This part carries a small serving robot and houses its waist drive. Datum: the waist axis at the mounting surface, X forward, Z up.

Below are four M8 bolts on a 130 mm square and 6 mm pins at X45 Y72 and X−45 Y−72. On top, at Z143, sits a plate with a 129.8 mm spigot 7 mm deep, six M5 screws on 141 mm from 30° on, and a 4 mm dowel at 180°. Its motor, 40 mm square and centred at X44, hangs from Z104 to Z12 and comes in from above.

At X−140 a 102 × 122 mm connector panel takes four M4 at Y±45, Z17 and Z127. A battery holder behind the motor takes two M3 at X−92 Y±32, an earth screw sits at X−119 Y−32. A 148 mm lid closes the underside at Z10, with four M4 on 138 mm.

Peak loads: about 120 N m tilting, 66 N m turning, 15 kg. Beer splashes. 800 a year.

The base is a hollow pot with a connector box behind, which would waste most of a billet. At 800 a year I sand cast it in A356 round one core, with 5 mm walls and 1.2° of draft, and paint it.

Only the faces that mate are milled: from below, above and behind. Four corner feet carry it, and the rest of the underside stays 8 mm up, so only the feet have to match the frame. The 120 N m tilting load puts about 460 N on each of the two bolts that pull, 130 mm from the other pair.

The top has a 130 mm bore for the spigot over a 126 mm mouth. The motor's corners lie 67 mm from the axis, outside that mouth, so the drive goes down 8 mm off centre and then moves across. A pocket in the lower rim gives the motor 2.5 mm all round. The box has a 6 mm floor for the battery holder, and an 86 × 100 mm hatch leaves metal round it for the panel's screws.

The part in CadQuery (millimetres):

```python
"""Base."""

import math
import cadquery as cq

DRAFT = 1.2
SLOPE = math.tan(math.radians(DRAFT))
LEAD_IN, CAST_FILLET = 0.5, 3
PITCH = {4: 0.7, 5: 0.8}
CLEAR = {3: 3.4, 4: 4.5, 8: 9}
POINT = 0.5 / math.tan(math.radians(59))
FOOT, FOOT_TOP, FOOT_CORNER, FOOT_PAD, FOOT_BOLTS = 160, 20, 8, 45, 130
BASE_UNDERSIDE, BASE_TOP, BASE_R, BASE_WALL = 8, 143, 79, 5
BOX_BACK, BOX_HALF, BOX_TOP, BOX_RISE = -140, 54, 137, 4
RISE_HALF, RISE_TOP, RISE_SHOULDER = 34, 34, 18
BASE_RIM, BASE_MOUTH, BASE_BORE = 12, 126, 130
LID_D = 148
LID_Z = 10
LID_PCD = 138
HATCH_HALF, HATCH_Z = 43, (22, 122)
PANEL_SCREW_Y = 45
PANEL_SCREW_Z = (17, 127)
HOLDER_X = -92
HOLDER_BOLTS = 32
BOX_FLOOR = 14
BASE_EARTH_AT = (-119, -32)
WAIST_SPIGOT = 7
WAIST_PCD = 141
MOTOR_SIZE = 40
BELT_WHEEL, BELT_PINION, BELT_LENGTH = 42, 35, 204
BELT_PITCH = 3


def centres():
    """Distance from motor to reducer at which the belt is taut."""
    free = BELT_LENGTH - BELT_PITCH * (BELT_WHEEL + BELT_PINION) / 2
    step = BELT_PITCH * (BELT_WHEEL - BELT_PINION) / math.pi
    return (free + math.sqrt(free**2 - 2 * step**2)) / 4


def upward(z):
    return cq.Workplane("XY", origin=(0, 0, z))


def downward(z):
    """A workplane whose Z points down; its Y is reversed."""
    return cq.Workplane(cq.Plane((0, 0, z), (1, 0, 0), (0, 0, -1)))


def backward(x):
    """A workplane whose Z points to the back and whose Y points up."""
    return cq.Workplane(cq.Plane((x, 0, 0), (0, -1, 0), (-1, 0, 0)))


def holes(places, kind, d, depth):
    """What the tools leave of the holes at these places."""
    r = d / 2
    mouth = [(0, 0), (r + LEAD_IN, 0), (r, -LEAD_IN)] if kind in ("bore", "ream") else [(0, 0), (r, 0)]
    floor = [(0, -depth)]
    if kind in ("tap", "ream"):
        core, deeper = (d - PITCH[d], 2 * PITCH[d]) if kind == "tap" else (d - 0.2, 1)
        floor = [(core / 2, -depth), (core / 2, -depth - deeper), (0, -depth - deeper - POINT * core)]
    form = (
        cq.Workplane("XZ")
        .polyline([*mouth, (r, -depth), *floor])
        .close()
        .revolve(360, (0, 0, 0), (0, 1, 0))
        .val()
    )
    return places.eachpoint(lambda loc: form.moved(loc), True)


def base_skin():
    height = BASE_TOP - BASE_UNDERSIDE
    length = SLOPE * height - BOX_BACK
    box = (
        upward(BASE_UNDERSIDE)
        .moveTo(-length / 2, 0)
        .rect(length, 2 * BOX_HALF)
        .extrude(height, taper=DRAFT)
        .intersect(
            cq.Workplane("XZ")
            .polyline([(BOX_BACK, 0), (0, 0), (0, BOX_TOP + BOX_RISE), (BOX_BACK, BOX_TOP)])
            .close()
            .extrude(BOX_HALF + 1, both=True)
        )
        .faces(">Z")
        .edges("<Y or >Y")
        .fillet(5)
    )

    foot = cq.Sketch().rect(FOOT, FOOT).vertices().fillet(FOOT_CORNER)
    rise = upward(BASE_UNDERSIDE).placeSketch(foot).extrude(RISE_TOP - BASE_UNDERSIDE, taper=DRAFT)
    for way in (-1, 1):
        shoulder = [(RISE_HALF, RISE_TOP), (RISE_HALF + RISE_SHOULDER, FOOT_TOP), (FOOT, FOOT_TOP), (FOOT, RISE_TOP)]
        rise = rise.cut(
            cq.Workplane("XZ").polyline([(way * x, z) for x, z in shoulder]).close().extrude(FOOT, both=True)
        )

    pads = (
        cq.Sketch()
        .rarray(FOOT - FOOT_PAD, FOOT - FOOT_PAD, 2, 2)
        .rect(FOOT_PAD, FOOT_PAD)
        .reset()
        .vertices()
        .fillet(FOOT_CORNER)
    )

    def on_barrel(edge):
        points = [edge.positionAt(t) for t in (0, 0.5, 1)]
        return all(
            BASE_R - 3 < math.hypot(p.x, p.y) < BASE_R and FOOT_TOP - 0.1 < p.z < BASE_TOP - 0.5 for p in points
        )

    return (
        upward(BASE_UNDERSIDE)
        .circle(BASE_R)
        .extrude(height, taper=DRAFT)
        .union(box)
        .union(rise)
        .union(upward(BASE_UNDERSIDE).placeSketch(pads).extrude(-BASE_UNDERSIDE, taper=DRAFT))
        .edges()
        .filter(on_barrel)
        .fillet(CAST_FILLET)
    )


def box_section(x, roof, length):
    low, high = [BOX_HALF - BASE_WALL - SLOPE * (z - BASE_UNDERSIDE) for z in (BOX_FLOOR, roof)]
    return (
        cq.Workplane("YZ", origin=(x, 0, 0))
        .polyline([(-low, BOX_FLOOR), (low, BOX_FLOOR), (high, roof), (-high, roof)])
        .close()
        .extrude(length)
        .edges("|X")
        .fillet(12)
    )


def base_room(reach=5):
    low, high, mouth, notch = LID_Z + BASE_RIM, BASE_TOP - BASE_RIM - 2, BASE_MOUTH / 2, MOTOR_SIZE / 2 + 2.5
    wall_r = [BASE_R - BASE_WALL - SLOPE * (z - BASE_UNDERSIDE) for z in (low, high)]
    box = (
        box_section(BOX_BACK + BASE_RIM, BOX_TOP - BASE_WALL + 1, -BOX_BACK - BASE_RIM - BASE_R)
        .faces("|X")
        .edges()
        .fillet(CAST_FILLET)
    )
    passage = box_section(-BASE_R - BASE_RIM, high - 4, BASE_R + BASE_RIM - BOX_HALF)

    notch_length = centres() + notch
    motor_notch = (
        upward(-reach)
        .moveTo(notch_length / 2, 0)
        .rect(notch_length, 2 * notch)
        .extrude(low + 4 + reach)
        .edges("|Z")
        .fillet(5)
    )
    hatch = (
        cq.Workplane("YZ", origin=(BOX_BACK - reach, 0, 0))
        .moveTo(0, sum(HATCH_Z) / 2)
        .rect(2 * HATCH_HALF, HATCH_Z[1] - HATCH_Z[0])
        .extrude(BASE_RIM + reach + 1)
        .edges("|X")
        .fillet(5)
    )
    return (
        cq.Workplane("XZ")
        .polyline([
            (0, -reach), (mouth, -reach), (mouth, low - 2), (wall_r[0], low + 2),
            (wall_r[1], high - 4), (mouth, high), (mouth, BASE_TOP + reach), (0, BASE_TOP + reach),
        ])
        .close()
        .revolve(360, (0, 0, 0), (0, 1, 0))
        .edges("%CIRCLE")
        .filter(lambda edge: low - 3 < edge.Center().z < high + 1)
        .fillet(CAST_FILLET)
        .union(motor_notch)
        .union(passage)
        .union(box)
        .union(hatch)
    )


def make_base():
    foot_pin = (FOOT_PAD, -FOOT / 2 + FOOT_CORNER)
    holder_bolts = [(HOLDER_X, s * HOLDER_BOLTS) for s in (-1, 1)]
    panel_bolts = [(s * PANEL_SCREW_Y, z) for s in (-1, 1) for z in PANEL_SCREW_Z]
    floor = BOX_FLOOR - BASE_UNDERSIDE
    cuts = [
        holes(downward(0), "pocket", LID_D + 2, LID_Z),
        holes(downward(LID_Z).polarArray(LID_PCD / 2, 45, 360, 4), "tap", 4, 7),
        holes(downward(BASE_UNDERSIDE).pushPoints(holder_bolts), "drill", CLEAR[3], floor),
        holes(downward(BASE_UNDERSIDE).pushPoints([(BASE_EARTH_AT[0], -BASE_EARTH_AT[1])]), "drill", CLEAR[4], floor),
        holes(downward(0).rarray(FOOT_BOLTS, FOOT_BOLTS, 2, 2), "drill", CLEAR[8], FOOT_TOP),
        holes(downward(0).pushPoints([foot_pin, (-foot_pin[0], -foot_pin[1])]), "ream", 6, 8),
        holes(upward(FOOT_TOP).rarray(FOOT_BOLTS, FOOT_BOLTS, 2, 2), "flat", 17, 2),
        holes(upward(BASE_TOP), "bore", BASE_BORE, WAIST_SPIGOT + 1),
        holes(upward(BASE_TOP).polarArray(WAIST_PCD / 2, 30, 360, 6), "tap", 5, 10),
        holes(upward(BASE_TOP).pushPoints([(-WAIST_PCD / 2, 0)]), "ream", 4, 6),
        holes(backward(BOX_BACK).pushPoints(panel_bolts), "tap", 4, 7),
    ]
    base = base_skin().cut(base_room())
    for cut in cuts:
        base = base.cut(cut)
    return base


result = make_base()
```
